- A pivot in a rover's gripper. It joins a pair of flat links and passes through the finger or the drive nut between them. Six per gripper, so 6 a year.
- Datum: the middle of the pin.
- The finger and the nut are both 21 mm wide, ±10.5 mm. The finger's holes are reamed to 5 mm; the nut has slots 5.1 mm high.
- The links, 3 mm thick, lie one on each side, with 3.4 mm holes on the pin's axis.
- The lugs outside the links are 27.8 mm apart, and the links must swing freely between them.
- The worst pin takes 600 N from the nut, spread over its length.
- Sand and hand sweat. It must come apart with a hex key.

Both links must be held firmly while the finger between them stays free. The pin therefore works as a spacer: each link is drawn against its end by an M3 screw.

Between the lugs and the links there is room for 21.8 mm, and the finger needs 21.0. I take 21.4 mm, which leaves 0.2 mm of play on each side both inside and outside the links.

The diameter is 4.95 mm, to turn in a 5 mm hole. Each end is tapped 9 mm deep, which leaves 3.4 mm solid in the middle. At 600 N the bending next to the thread is 1.56 N·m, about 150 MPa, which 303 stainless bears without rusting. It is cut from bright bar, tapped and ground.

CAD program (CadQuery, mm):

```python
"""Finger pin. z runs along its axis from one end, so the brief's datum, the middle, lies at z = 10.7."""

import cadquery as cq

PLAY = 0.2
JAW_H = 13
FINGER_T = 4
PIN_D = 5
LINK_Y = JAW_H / 2 + FINGER_T + PLAY
TAP_DEPTH = {3: 9, 4: 14, 5: 14, 6: 14}
FIT = 0.05

d = PIN_D - FIT
length = 2 * LINK_Y
thread = 3

result = (
    cq.Workplane("XY")
    .circle(d / 2)
    .extrude(length)
    .edges("%CIRCLE")
    .chamfer(0.3)
    .faces("<Z")
    .workplane()
    .hole(thread, TAP_DEPTH[thread])
    .faces(">Z")
    .workplane()
    .hole(thread, TAP_DEPTH[thread])
)
```
